- Passes the pull and push of a small linear actuator to the crank of a prosthetic finger.
- Pins: 2 mm, 13 mm apart. One is in the actuator rod's clevis, the other between two crank plates.
- Both gaps are 1.7 mm wide. The clevis is 2.7 mm deep behind its pin.
- This piece leans up to 12° from the rod's line as the finger moves, and turns on both pins.
- The actuator stalls at 150 N, either way. Dry, greased, thousands of slow cycles.
- 200 a year.

At a lean of 12° the stalled actuator loads the link with 150 / cos 12° = 153 N. Two pins in one plane call for a flat bar, laser-cut from 304 stainless sheet.

- **Thickness 1.5 mm**, which leaves 0.1 mm a side in both gaps, so the link stays square to its pins.
- **Eyes 4 mm across.** Their 2 mm radius clears the clevis's floor by 0.7 mm. Beside the bore, (4 - 2.05) x 1.5 = 2.9 mm² carries the pull at 52 MPa, about a quarter of the yield of soft 304.
- **Shank 2.8 mm wide**, at 36 MPa, with 3 mm hollows into the eyes.
- **Bores 2.05 mm**, reamed after cutting, because a laser's edge is too rough and tapered for a pin that turns.

The model, in build123d:

```python
"""Drive link."""

import math
from build123d import *

PIN_RUNS, PIN_PRESS = 2.05, 1.98  # reamed bores: one that turns on a dowel, one that grips it in metal
LINK_T, LINK_EYE, LINK_HALF = 1.5, 2.1, 1.4  # the fingers' stainless links: thickness, eye radius, half the shank
THIN_LINK_T = 1.2  # the thumb's
FIRST_LENGTH = {"long": 46, "short": 41.5}
MIDDLE_LENGTH = {"long": 27.5, "short": 23.5}
KNUCKLE_RANGE = 87
TIP_BEND = 20  # of the open hand
END_AXIS = 3  # the end joint lies this far toward the palm


def polar(r, angle, about=(0, 0)):
    return (about[0] + r * math.cos(math.radians(angle)), about[1] + r * math.sin(math.radians(angle)))


def plus(a, b):
    return (a[0] + b[0], a[1] + b[1])


def heading(a, b):
    return math.degrees(math.atan2(b[1] - a[1], b[0] - a[0]))


FOOT_R, FOOT_ANGLE = 4.2, -30  # the strut's pin in the block
STRUT_FOOT = polar(FOOT_R, FOOT_ANGLE)
STRUT_HEAD = polar(4.25, 228)  # from the middle joint
ANCHOR_R, ANCHOR_ANGLE = 4, -30  # the tip link's pin in the first segment
LINK_FOOT = polar(ANCHOR_R, ANCHOR_ANGLE)
LINK_HEAD = polar(6.8, 210)  # from the end joint
CRANK_R, CRANK_ANGLE, CRANK_BOSS = 11, 48, 2.3
CRANK = polar(CRANK_R, CRANK_ANGLE)
DRIVE_LINK = 13
DRIVE_EYE = 2
PLATE_T = 1
PLATE_HUB = 2.6
PLATE_THROAT = 1.35
PLATE_LEG = 3
STRUT_BOW = [(7.3, -0.5, -2.1), (10.9, 0.2, -2.1), (17.5, 1.6, 3)], [(16.1, 2.8, -1.2), (10.7, 1.8, 4.1), (7.7, 1.6, 4.1), (2.6, 3.3, -1.2)]
TAIL_LENGTH = 3.5
TAIL_ANGLE = 112
TAIL_EYE = 1.3
TAIL_HOLE = 1.2
PIVOT = (0, -14)  # opposition axis
THUMB_JOINT = (37, 24.7)
THUMB_ARM, THUMB_FOOT_ANGLE = 5, 27  # the link lays the tip back as the root closes, so that its pad faces the fingertips and its lever stays short
THUMB_LINK_FOOT, THUMB_LINK_HEAD = polar(THUMB_ARM, THUMB_FOOT_ANGLE), polar(THUMB_ARM, -74, THUMB_JOINT)
THUMB_LINK_KNEE = (7.5, 2)
CARRIER_ARM = 6.5
CARRIER_SWEEP = (-131, -50)
CARRIER_CRANK = polar(CARRIER_ARM, CARRIER_SWEEP[1], PIVOT)
HORN = 4.2
HORN_AXIS = (-26, -17.5)
PAST_CENTRE = 6
SERVO_TURN = heading(HORN_AXIS, CARRIER_CRANK)
HORN_CRANK = polar(HORN, SERVO_TURN - PAST_CENTRE, HORN_AXIS)
SERVO_LINK_HALF = 1.3
SLEEVE_D = 3
END_JOINT = {size: polar(END_AXIS, -TIP_BEND / 2, (0, length)) for size, length in MIDDLE_LENGTH.items()}
ADD = Mode.ADD
CUT = Mode.SUBTRACT
HERE = Location()
ALONG = {"x": Rot(0, 90, 0), "y": Rot(-90, 0, 0), "z": HERE, "-x": Rot(0, -90, 0), "-y": Rot(90, 0, 0), "-z": Rot(180, 0, 0)}


def spot(axis, centre, level):
    """A place on an axis; the centre is given in the other two coordinates, and local z points along the axis."""
    u, v = centre
    return Pos({"x": (level, u, v), "y": (u, level, v), "z": (u, v, level)}[axis[-1]]) * ALONG[axis]


def barrel(axis, centres, d, span, mode=ADD, at=HERE):
    with Locations(*[at * spot(axis, c, min(span)) for c in centres]):
        Cylinder(d / 2, abs(span[1] - span[0]), align=(Align.CENTER, Align.CENTER, Align.MIN), mode=mode)


def prism(axis, sketch, span, mode=ADD, at=HERE):
    plane = {"x": Plane.YZ.offset(min(span)), "y": Plane.XZ.offset(-max(span)), "z": Plane.XY.offset(min(span))}[axis]
    plane = Plane(at * plane.location)
    extrude(plane * sketch, amount=abs(span[1] - span[0]), dir=plane.z_dir, mode=mode)


def tangents(circles):
    """Runs anticlockwise round corners (u, v) and circles (u, v, r), hollow where r < 0. For each: centre, r, the headings in and out."""
    circles = [(*c, 0)[:3] for c in circles]
    headings = [math.atan2(b[1] - a[1], b[0] - a[0]) + math.asin(max(-1, min(1, (a[2] - b[2]) / math.dist(a[:2], b[:2])))) for a, b in zip(circles, circles[1:] + circles[:1])]
    return [(c[:2], c[2], into, into + ((out - into) % math.tau if c[2] >= 0 else -((into - out) % math.tau))) for c, into, out in zip(circles, headings[-1:] + headings, headings)]


def outline(circles):
    """The face inside such a run of lines and arcs."""
    arcs = [[Vector(u + r * math.sin(t), v - r * math.cos(t)) for t in (into, (into + out) / 2, out)] for (u, v), r, into, out in tangents(circles)]
    edges = []
    for (a, middle, b), following in zip(arcs, arcs[1:] + arcs[:1]):
        if (b - a).length > 1e-5:
            edges.append(Edge.make_three_point_arc(a, middle, b))
        if (following[0] - b).length > 1e-5:
            edges.append(Edge.make_line(b, following[0]))
    return Face(Wire(edges))


def link_shape(length, bores=(PIN_RUNS, PIN_RUNS), eyes=(LINK_EYE, LINK_EYE), half=LINK_HALF, knee=None):
    """A flat link along x: its outline and its two bores."""
    neck, r = 4.5, 3
    (back, aside), lean = knee or (neck, 0), neck * knee[1] / (length - knee[0]) if knee else 0
    far = (length - back, 2 - aside - half, 2) if knee else (length - back, -half - r, -r)
    return [(0, 0, eyes[0]), (neck, -lean - half - r, -r), far, (length, 0, eyes[1]), (length - back, half - aside + r, -r), (neck, half - lean + r, -r)], [((0, 0), bores[0]), ((length, 0), bores[1])]


def strut_shape(ends):
    (foot, _, *head, _), bores = link_shape(math.dist(*ends))
    return [foot, *STRUT_BOW[0], *head, *STRUT_BOW[1]], bores


def tip_link_shape(ends):
    """With the tail for the spring's hook."""
    edge, bores = link_shape(math.dist(*ends))
    tail = polar(TAIL_LENGTH, TAIL_ANGLE - heading(*ends), edge[3])
    return [*edge[:4], (*tail, TAIL_EYE), *edge[3:]], [*bores, (tail, TAIL_HOLE)]


def crank_plate_shape():
    """It reaches round the strut's pin, which comes into its throat in the fist."""
    throat = polar(FOOT_R, FOOT_ANGLE + KNUCKLE_RANGE)
    return [(0, 0, PLATE_HUB), (*throat, -PLATE_THROAT), (*CRANK, CRANK_BOSS), (*throat, PLATE_THROAT + PLATE_LEG)], [((0, 0), PIN_RUNS), (CRANK, PIN_PRESS)]


STRUT_ENDS = {size: (STRUT_FOOT, plus(STRUT_HEAD, (0, length))) for size, length in FIRST_LENGTH.items()}
TIP_LINK_ENDS = {size: (LINK_FOOT, plus(LINK_HEAD, joint)) for size, joint in END_JOINT.items()}
LINKS = {  # outline, bores, thickness
    **{f"{size} strut": (*strut_shape(ends), LINK_T) for size, ends in STRUT_ENDS.items()},
    **{f"{size} tip link": (*tip_link_shape(ends), LINK_T) for size, ends in TIP_LINK_ENDS.items()},
    "drive link": (*link_shape(DRIVE_LINK, eyes=(DRIVE_EYE, DRIVE_EYE)), LINK_T),
    "crank plate": (*crank_plate_shape(), PLATE_T),
    "thumb link": (*link_shape(math.dist(THUMB_LINK_FOOT, THUMB_LINK_HEAD), half=1.5, knee=THUMB_LINK_KNEE), THIN_LINK_T),
    "servo link": (*link_shape(math.dist(HORN_CRANK, CARRIER_CRANK), (SLEEVE_D + 0.05,) * 2, (2.6, 2.6), SERVO_LINK_HALF), THIN_LINK_T),
}
name = "drive link"

edge, bores, thickness = LINKS[name]
with BuildPart() as link:
    prism("z", outline(edge), (0, thickness))
    for centre, d in bores:
        barrel("z", [centre], d, (0, thickness), CUT)

result = link.part
```
